This shield forms the roof, sides and rear of a two-port SFP cage, 300,000 a year. From the rear face (x), centreline (y) and board top (z), it encloses 14.0 mm between walls, up to z 22.3 and x 63.25. Press-fit holes of 1.05 mm lie under each wall at x 11.75 to 51.75, pitch 8, and under the rear at y 0 and ±4. A floor, top at z 0.5, hooks on outside the walls at x 31.75 and 47.75. Two 0.3 mm latch plates, outer faces at z 9.45 and 13.35, pass tabs up to 2 mm wide through each wall at x 30.5, 34.9, 51.4 and 55.6, alternately; one plate may bring 90 N forward. The connector rises from below, with 2.3 mm necks, crowned at z 4.7, at x 9.0 (-y) and 2.75 (+y) and 3.8 mm side rails about z 11.4. On each side it carries a 0.35 mm kick-out spring, seated at x 14.85 about the same height, which the shell must shut in. The panel's 15.6 x 23.4 mm cut-out, at x 59, must be grounded. Air holes: 3 mm at most.

Fingers, press-fit pins and walls all want thin springy sheet, so I fold the shell from one 0.25 mm nickel silver blank made in a progressive die. Its cut edges can stay bare. The 15 pins are needle eyes 1.25 mm wide. A strip this thick finds 1.02 mm across the hole, so each eye closes by 0.23. Their feet stand on the board and carry the pressing force.

The cut-out leaves 0.55 mm beside each wall. Thirteen bowed fingers stand 0.79 proud and are pressed 0.24.

Slits take the latch plates' tabs, and open notches at the walls' lower edges let the connector's necks rise into place. The notches' tops stop them there. One lance stands 0.125 mm above each rail, and another is bent in as far below it. Two more in each wall are bent in ahead of the kick-out spring. Outward catches, lanced without a side slit, hold the floor, and a tab of each wall folds under it at the mouth. Two more tabs wrap the rear wall and lock the corners. The vents are 2 mm.

The part in CadQuery (millimetres):

```python
"""Shell. Roof, rear wall and sides in one sheet. Its lances, but for the one above each rail, are staked once the connector is in, and its keys folded once the floor is on."""

import cadquery as cq
from math import copysign, cos, radians, sin

LENGTH, WIDTH, HEIGHT = 63.25, 14.5, 22.55
T, R, RELIEF = 0.25, 0.25, 0.3  # strip, inside bend radius, slit beside a bend
PLAY, FIT = 0.05, 0.1  # room on each side: where one piece gives way, and where neither can
PORT_W = 14.0
PORT_H = 8.95
FLOOR = 0.5  # floor of the lower port
MID = (FLOOR + HEIGHT - T) / 2  # the two ports mirror each other about this height
DECK = MID - FLOOR - PORT_H  # from there to either port
WALL_Y = (WIDTH - T) / 2
EAVES = HEIGHT - T - R
REAR = T + PLAY
CORNER_X, CORNER_Y, CORNER_Z = 1.8, 5.7, 21.3  # notches where the folds meet
VENT_D, VENT_X, VENT_PITCH, ROOF_ROW, SIDE_ROW = 2.0, 6.4, 9.0, 4.0, 6.45
VENTS = [VENT_X + k * VENT_PITCH for k in range(6)]
BETWEEN = [x + VENT_PITCH / 2 for x in VENTS[:-1]]
BOSS_L, BOSS_W, BOSS_H, BOSS_R = 8.0, 2.4, 0.3, 1.0  # stiffens the rear wall
FINGER_W, FINGER_SLIT, FINGER_ROOT, FINGER_BOW = 1.2, 0.4, 62.5, ((15, 1.0), 2.5, (-34, 3.0), 0.25)  # 0.8 proud, for a panel cut-out of 15.6 x 23.4
SLIT_X, SLIT_L, STUB_X = 56.4, 6.35, 57.4  # each finger's tip is punched free, not sheared
ROOF_FINGERS, SIDE_FINGERS = (-4, 0, 4), [HEIGHT / 2 + z for z in (-8.75, -4.55, 0, 4.55, 8.75)]
PIN_L, PIN_W, PIN_SHOULDER, PIN_FOOT = 3.1, 1.25, 2.2, 1.5  # needle eye for a plated hole of 1.05; the foot stands on its pad
SIDE_PINS, REAR_PINS = [11.75 + 8 * k for k in range(6)], (-4, 0, 4)
LOCK_Z, LOCK_W, LOCK_LEG = 5.0, 2.0, 1.5  # tabs round the rear wall
LANCE_W, LANCE, WINDOW_L, WINDOW_R = 1.05, ((50, R), 1.3), 2.0, 0.5
RAIL_LANCE_X, RAIL_LANCE_Z, RAIL_WINDOW_H = 4.5, 2.55, 2.1
SPRING_LANCE_X, SPRING_LANCE_Z, SPRING_WINDOW_H = 16.4, 1.05, 4.0
CATCH_W, CATCH_Z, CATCH, SHEAR = 1.8, 2.25, ((17, R), 1.45), 0.01  # lanced without a slit, so that a web stays beside the vent
EARS = [(SIDE_PINS[k] + SIDE_PINS[k + 1]) / 2 for k in (2, 4)]
KEY_X, KEY_W, KEY_FOLD = 58.3, 3.8, ((90, R), 1.0)  # a tab of each wall carries the floor at the mouth
TABS = {-1: ((34.9, 2.0), (55.6, 1.3)), 1: ((30.5, 2.0), (51.4, 2.0))}  # side: (x, width)
TAB_SLIT_H = 0.45
LUGS = {-1: 9.0, 1: 2.75}
LUG_H = 4.2
NECK_W = 2.3
NECK_CROWN = 0.5
REARWARD = (-1, 0, 0)
UP = (0, 0, 1)
DOWN = (0, 0, -1)


def strip(plane, start, heading, *moves):
    """Section of bent strip along its middle line: a length runs straight, (degrees, inside radius) turns left."""
    def skin(place, side):
        x, y, angle = place
        return x - side * sin(angle), y + side * cos(angle)

    def draw(outline, half, end, side):
        if half:
            return outline.threePointArc(skin(half, side), skin(end, side))
        return outline.lineTo(*skin(end, side))

    at = (*start, radians(heading))
    runs = []
    for move in moves:
        x, y, angle = at
        if isinstance(move, tuple):
            turn = radians(move[0])
            r = copysign(move[1] + T / 2, turn)
            half, end = [
                (x + r * (sin(a) - sin(angle)), y - r * (cos(a) - cos(angle)), a)
                for a in (angle + turn / 2, angle + turn)
            ]
        else:
            half, end = None, (x + move * cos(angle), y + move * sin(angle), angle)
        runs.append((at, half, end))
        at = end

    outline = plane.moveTo(*skin(runs[0][0], T / 2))
    for _, half, end in runs:
        outline = draw(outline, half, end, T / 2)
    outline = outline.lineTo(*skin(at, -T / 2))
    for begin, half, _ in reversed(runs):
        outline = draw(outline, half, begin, -T / 2)
    return outline.close()


def tab(root, along, toward, width, *moves):
    """A bent tab that leaves its root along one direction and turns toward another."""
    normal = cq.Vector(along).cross(cq.Vector(toward))
    plane = cq.Workplane(cq.Plane(root, along, normal))
    return strip(plane, (0, 0), 0, *moves).extrude(width / 2, both=True)


def straight(bend, leg):
    """A tab's moves before it is bent."""
    return (radians(abs(bend[0])) * (bend[1] + T / 2) + leg,)


def needle_eye(plane, amount, both=False):
    """Press-fit pin. Its shoulder tapers from the floor and ends on the board: only neck and eye enter the hole."""
    stem, web, swell, eye = 0.56 * PIN_W, 0.31 * PIN_W, 0.42 * PIN_L, 0.28 * PIN_L
    shoulder = (
        plane.polyline([(-PIN_SHOULDER / 2, FLOOR), (-PIN_FOOT / 2, 0), (PIN_FOOT / 2, 0), (PIN_SHOULDER / 2, FLOOR)])
        .close()
        .extrude(amount, both=both)
    )
    shank = (
        plane.moveTo(-stem / 2, 0)
        .lineTo(-stem / 2, stem / 2 - PIN_L)
        .threePointArc((0, -PIN_L), (stem / 2, stem / 2 - PIN_L))
        .lineTo(stem / 2, 0)
        .close()
        .extrude(amount, both=both)
    )
    bulge = plane.moveTo(0, -swell).ellipse(PIN_W / 2, swell).extrude(amount, both=both)
    hole = plane.moveTo(0, -swell).ellipse(PIN_W / 2 - web, eye).extrude(amount, both=both)
    return shoulder.union(shank).union(bulge).cut(hole)


def finger_slits(plane, rows):
    """The openings in which the panel fingers stand."""
    slits = (
        plane.pushPoints([(SLIT_X + SLIT_L / 2, row + s * (FINGER_W + FINGER_SLIT) / 2) for row in rows for s in (-1, 1)])
        .slot2D(SLIT_L, FINGER_SLIT)
        .extrude(T, both=True)
    )
    gaps = (
        plane.pushPoints([((STUB_X + FINGER_ROOT) / 2, row) for row in rows])
        .rect(FINGER_ROOT - STUB_X, FINGER_W)
        .extrude(T, both=True)
    )
    return slits.union(gaps)


def lance_window(plane, x, z, height, *lances):
    """A window whose front edge carries lances, with a relief beside each."""
    window = (
        plane.moveTo(x + (RELIEF - WINDOW_L) / 2, z)
        .rect(WINDOW_L + RELIEF, height)
        .extrude(T, both=True)
        .edges("|Y")
        .edges("<X")
        .fillet(WINDOW_R)
    )
    roots = (
        plane.pushPoints([(x + RELIEF / 2, z + lance) for lance in lances])
        .rect(RELIEF, LANCE_W)
        .extrude(T, both=True)
    )
    return window.cut(roots)


def roof():
    section = cq.Workplane("YZ", origin=(CORNER_X, 0, 0))
    part = strip(section, (WALL_Y, EAVES), 90, (90, R), PORT_W - 2 * R, (90, R)).extrude(LENGTH - CORNER_X)
    part = part.union(
        tab((CORNER_X, 0, HEIGHT - T / 2), REARWARD, DOWN, 2 * CORNER_Y, CORNER_X - T - R, (90, R), EAVES - CORNER_Z)
    )
    plane = cq.Workplane("XY", origin=(0, 0, HEIGHT - T / 2))
    vents = (
        plane.pushPoints([(x, 0) for x in VENTS] + [(x, y) for x in BETWEEN for y in (-ROOF_ROW, ROOF_ROW)])
        .circle(VENT_D / 2)
        .extrude(T, both=True)
    )
    part = part.cut(vents).cut(finger_slits(plane, ROOF_FINGERS))
    for y in ROOF_FINGERS:
        part = part.union(tab((FINGER_ROOT, y, HEIGHT - T / 2), REARWARD, UP, FINGER_W, *FINGER_BOW))
    return part


def rear_wall():
    plane = cq.Workplane("YZ")
    part = plane.moveTo(0, (FLOOR + CORNER_Z) / 2).rect(WIDTH, CORNER_Z - FLOOR).extrude(T)
    pin = needle_eye(plane, T)
    for y in REAR_PINS:
        part = part.union(pin.translate((0, y, 0)))
    notches = (
        plane.pushPoints([(-WIDTH / 2, LOCK_Z), (WIDTH / 2, LOCK_Z)])
        .rect(2 * (T + R + PLAY), LOCK_W + RELIEF)
        .extrude(T)
    )
    outline = cq.Sketch().rect(BOSS_L + 2 * BOSS_H, BOSS_W + 2 * BOSS_H).vertices().fillet(BOSS_R + BOSS_H)
    boss = (
        cq.Workplane(cq.Plane((0, 0, MID), (0, 1, 0), REARWARD))
        .placeSketch(outline)
        .extrude(BOSS_H, taper=45)
    )
    return part.cut(notches).union(boss).cut(boss.translate((T, 0, 0)))


def side_wall(side, staked):
    y, out, inward = side * WALL_Y, (0, side, 0), (0, -side, 0)
    lance, key = (fold if staked else straight(*fold) for fold in (LANCE, KEY_FOLD))
    lances = [(x, MID + s * z) for x, z in ((RAIL_LANCE_X, RAIL_LANCE_Z), (SPRING_LANCE_X, SPRING_LANCE_Z)) for s in (-1, 1)]
    stop = lances[1]  # the die bends this one, and the connector's rail comes up to just below it
    plane = cq.Workplane("XZ", origin=(0, y, 0))
    part = (
        plane.polyline([(REAR, FLOOR), (LENGTH, FLOOR), (LENGTH, EAVES), (CORNER_X, EAVES), (CORNER_X, CORNER_Z), (REAR, CORNER_Z)])
        .close()
        .extrude(T / 2, both=True)
    )
    pin = needle_eye(plane, T / 2, both=True)
    for x in SIDE_PINS:
        part = part.union(pin.translate((x, 0, 0)))

    # Vents and windows
    round_vents = (
        plane.pushPoints([(x, MID + z) for x in VENTS for z in (-SIDE_ROW, SIDE_ROW)] + [(BETWEEN[k], MID) for k in (0, 2, 3)])
        .circle(VENT_D / 2)
        .extrude(T, both=True)
    )
    square_vents = (
        plane.pushPoints([(BETWEEN[1], MID), (BETWEEN[4], MID)])
        .rect(VENT_D, VENT_D)
        .extrude(T, both=True)
        .edges("|Y")
        .fillet(T)
    )
    part = part.cut(round_vents).cut(square_vents).cut(finger_slits(plane, SIDE_FINGERS))
    for x, z in lances[:2]:
        part = part.cut(lance_window(plane, x, z, RAIL_WINDOW_H, 0))
    part = part.cut(lance_window(plane, SPRING_LANCE_X, MID, SPRING_WINDOW_H, -SPRING_LANCE_Z, SPRING_LANCE_Z))

    # Seats of the housing, the divider plates and the ears, and reliefs at the lock tab
    lug, half = LUGS[side], NECK_W / 2 + FIT
    neck = (
        plane.moveTo(lug - half, 0)
        .lineTo(lug + half, 0)
        .lineTo(lug + half, LUG_H)
        .threePointArc((lug, LUG_H + NECK_CROWN), (lug - half, LUG_H))
        .close()
        .extrude(T, both=True)
    )
    part = part.cut(neck)
    for level in (-1, 1):
        for x, width in TABS[side * level]:
            slit = (
                plane.moveTo(x, MID + level * (DECK + PLAY - TAB_SLIT_H / 2))
                .rect(width + 2 * FIT, TAB_SLIT_H)
                .extrude(T, both=True)
            )
            part = part.cut(slit)
    catch_h = straight(*CATCH)[0] + SHEAR
    catches = (
        plane.pushPoints([(x, CATCH_Z + catch_h / 2) for x in EARS])
        .rect(CATCH_W + 2 * SHEAR, catch_h)
        .extrude(T, both=True)
    )
    reliefs = (
        plane.pushPoints([(REAR, LOCK_Z + s * (LOCK_W + RELIEF) / 2) for s in (-1, 1)])
        .slot2D(3 * RELIEF, RELIEF)
        .extrude(T, both=True)
    )
    part = part.cut(catches).cut(reliefs)

    tabs = [
        *[tab((FINGER_ROOT, y, z), REARWARD, out, FINGER_W, *FINGER_BOW) for z in SIDE_FINGERS],
        *[tab((x, y, CATCH_Z), UP, out, CATCH_W, *CATCH) for x in EARS],
        *[tab((x, y, z), REARWARD, inward, LANCE_W, *(LANCE if (x, z) == stop else lance)) for x, z in lances],
        tab((KEY_X, y, FLOOR), DOWN, inward, KEY_W, *key),
        tab((REAR, y, LOCK_Z), REARWARD, inward, LOCK_W, REAR + PLAY - R, (90, R), LOCK_LEG),
    ]
    for piece in tabs:
        part = part.union(piece)
    return part


staked = True

shell = roof().union(rear_wall()).union(side_wall(-1, staked)).union(side_wall(1, staked))

result = shell
```
